- Job: magnet body of a spring-applied holding brake; its coil pulls a steel armature off the brake disc
- Datum: the pole face; one angle scale for both ends
- Armature: 49.6 mm across, bore 16.5, 0.12 mm before the face, 0.26 mm when worn
- Six springs push it away with 136 N in all: 4 mm across, 10.22 mm long when fitted at the new gap, on a 44.2 mm circle at 45° and every 60°
- Three M2.5 screws enter the face by 4.2 mm, same circle, at 75°, 195° and 315°
- Coil on a bobbin: 26.4 mm bore, 38.4 mm outside, 12.9 mm long, front 0.6 mm under the face; two 0.9 mm leads leave to the rear at 170°, 18 mm from the axis, just outside the 33.2 mm boss of the housing's seat
- Behind: housing seat 17 mm from the datum, 28.01 mm centring bore (a 6001 bearing sits in it from 19 mm behind the datum), three M3 screws entering 4 mm, same circle, at 15°, 135° and 255°
- A 14.2 mm shaft turns in the middle; housing bore 50.6 mm
- 30,000 a year

The flux needs solid soft steel round the coil, and the form is round, so I turn it from free-cutting low-carbon bar and plate it with zinc.

The bore is 16.5 mm, which clears the shaft by 1.15 mm. With the coil's groove starting at 26.2 mm diameter, the inner pole has 325 mm². At 1.2 T it alone pulls 1.2² × 325 mm² / (2µ₀) = 186 N, more than the springs' 136 N. The groove is 13.5 mm deep and leaves a 3.5 mm floor for the flux.

Spring pockets and threads share the outer pole, which is 5.7 mm wide. The 4.2 mm pockets leave walls of only 0.7 to 0.8 mm, so pockets and threads all lie on the one circle, 30° from the next. The pockets are 10.1 mm deep, which gives the fitted length with the 0.12 mm gap. A 27.96 mm pilot at the back centres the yoke in the housing.

CAD program (OpenSCAD, mm):

```openscad
// Brake yoke. z = 0 is the pole face.

$fn = 96;
eps = 0.01;

LEAD_IN = 0.3;
TAP_DRILL = [[2, 1.6], [2.5, 2.05], [3, 2.5], [5, 4.2]];
PITCH = [[2, 0.4], [2.5, 0.45], [3, 0.5], [5, 0.8]];
REAR_BEARING = [12, 28, 8, 17.1];               // 6001
YOKE_D = 50;
YOKE_BORE = 16.5;
YOKE_L = 17;
YOKE_PILOT_D = REAR_BEARING[1] - 0.04;
YOKE_PILOT_H = 1.2;
GROOVE_IN = 13.1;
GROOVE_OUT = 19.3;
GROOVE_DEPTH = 13.5;
BRAKE_R = 22.1;
MOUNT_TURN = 15;
SPACER_TURN = 75;
SPRING_TURN = 45;
SPRINGS = 6;
MOUNT_THREAD = 5;
SPACER_THREAD = 5;
SPRING_POCKET = 4.2;
SPRING_DEPTH = 10.1;
BRAKE_LEAD_R = 18;
BRAKE_LEAD_UP = 3;
BRAKE_LEAD_HOLE = 2.2;

// Depth of the full diameter under a blind thread.
function drilled(size, thread) = thread + 3 * lookup(size, PITCH);

// A blind tapped hole that goes down from z = 0, with the drill's run-out and point.
module tapped_hole(size, thread) {
    core = lookup(size, TAP_DRILL) / 2;
    depth = drilled(size, thread);
    rotate_extrude()
        polygon([[0, eps], [size / 2, eps], [size / 2, -thread], [core, -thread],
                 [core, -depth], [0, -depth - core * tan(20)]]);
}

module polar(radius, count, start) {
    for (i = [0 : count - 1])
        rotate([0, 0, start + i * 360 / count])
            translate([radius, 0, 0])
                children();
}

YOKE_OUTSIDE = [
    [YOKE_D / 2 - LEAD_IN, 0],
    [YOKE_D / 2, LEAD_IN],
    [YOKE_D / 2, YOKE_L - 0.5],
    [YOKE_D / 2 - 0.5, YOKE_L],
    [YOKE_PILOT_D / 2, YOKE_L],
    [YOKE_PILOT_D / 2, YOKE_L + YOKE_PILOT_H - LEAD_IN],
    [YOKE_PILOT_D / 2 - LEAD_IN, YOKE_L + YOKE_PILOT_H]
];
BRAKE_LEADS = [-sqrt(pow(BRAKE_LEAD_R, 2) - pow(BRAKE_LEAD_UP, 2)), BRAKE_LEAD_UP];

module yoke() {
    difference() {
        rotate_extrude()
            polygon(concat([[YOKE_BORE / 2, 0]], YOKE_OUTSIDE,
                           [[YOKE_BORE / 2, YOKE_L + YOKE_PILOT_H]]));
        rotate_extrude()
            translate([GROOVE_IN, -eps])
                square([GROOVE_OUT - GROOVE_IN, GROOVE_DEPTH + eps]);

        polar(BRAKE_R, SPRINGS, SPRING_TURN)
            translate([0, 0, -eps])
                cylinder(d = SPRING_POCKET, h = SPRING_DEPTH + eps);
        polar(BRAKE_R, 3, SPACER_TURN)
            mirror([0, 0, 1])
                tapped_hole(2.5, SPACER_THREAD);

        translate([0, 0, YOKE_L])
            polar(BRAKE_R, 3, MOUNT_TURN)
                tapped_hole(3, MOUNT_THREAD);
        translate([BRAKE_LEADS[0], BRAKE_LEADS[1], GROOVE_DEPTH - eps])
            cylinder(d = BRAKE_LEAD_HOLE, h = YOKE_L - GROOVE_DEPTH + 2 * eps);
    }
}

yoke();
```
